Six brushed motors in a robot cleaner each drive their gear train through one of these, so 1.2 million are needed a year. Measured from the motor's face, the steel shaft has a straight knurl 2.4 mm over its crests from 2.5 to 12 mm; the driven gear has 46 teeth of module 0.6, 20 degrees and profile shift -0.3, is 3.5 wide, lies 17.4 mm away, and starts at 3 mm in five gearboxes and at 7 in the sixth. The first reduction must be 3.83:1, at up to 11,000 rpm and 20 mN m at the current limit, in silicone grease inside a closed case.

A ratio of 3.83 against 46 teeth asks for 12 teeth. With so few, a standard profile is undercut, which (17 - 12) / 17 = 0.29 of profile shift prevents. I use 0.3, which also matches the driven gear's -0.3 and keeps the 17.4 mm centres.

The pinion has to hold on the shaft by its bore alone. A plastic one would creep and slip, so it is pressed and sintered in steel, a process that gives the teeth without cutting at this volume. The bore is then reamed to 2.36, for 0.04 mm of interference on the knurl. Some 1.85 mm of metal remains between bore and tooth root.

The tooth force is small, 20 / 3.6 = 5.6 N. The pinion is 3.9 long, 0.4 more than its mate, so that a small error in pressing depth still leaves the full face in mesh. It is plain from end to end and fits either depth on the shaft.

The part in CadQuery (millimetres):

```python
"""Motor pinion. z = 0 is its end toward the motor, 2.7 from the motor's face in five gearboxes and 6.7 in the sixth."""

from math import acos, cos, degrees, pi, radians, sin, tan
import cadquery as cq

MODULE, PRESSURE, BACKLASH, SHIFT = 0.6, 20, 0.06, 0.3
PINION_T = 12
FACE = 3.5
PINION_BORE = 2.36


def polar(r, az):
    return r * cos(radians(az)), r * sin(radians(az))


def gear(teeth, shift, module):
    """Involute teeth of 20 degrees."""
    pitch_r = module * teeth / 2
    base, tip, root = pitch_r * cos(radians(PRESSURE)), pitch_r + module * (1 + shift), pitch_r - module * (1.25 - shift)

    def involute(r):
        a = acos(min(base / r, 1))
        return tan(a) - a

    def half(r):
        return degrees((pi / 2 + 2 * shift * tan(radians(PRESSURE)) - BACKLASH / module) / teeth + involute(pitch_r) - involute(r))

    flank = (base, (base + tip) / 2, tip)
    outline = cq.Workplane("XY").moveTo(*polar(root, -half(root)))
    for k in range(teeth):
        a = 360 * k / teeth
        up, down = [polar(r, a - half(r)) for r in flank], [polar(r, a + half(r)) for r in flank[::-1]]
        outline = (
            outline.lineTo(*up[0])
            .threePointArc(up[1], up[2])
            .lineTo(*down[0])
            .threePointArc(down[1], down[2])
            .lineTo(*polar(root, a + half(root)))
        )
        if k < teeth - 1:
            outline = outline.lineTo(*polar(root, a + 360 / teeth - half(root)))
    return outline.close()


result = (
    gear(PINION_T, SHIFT, MODULE)
    .moveTo(0, 0)
    .circle(PINION_BORE / 2)
    .extrude(FACE + 0.4)
)
```
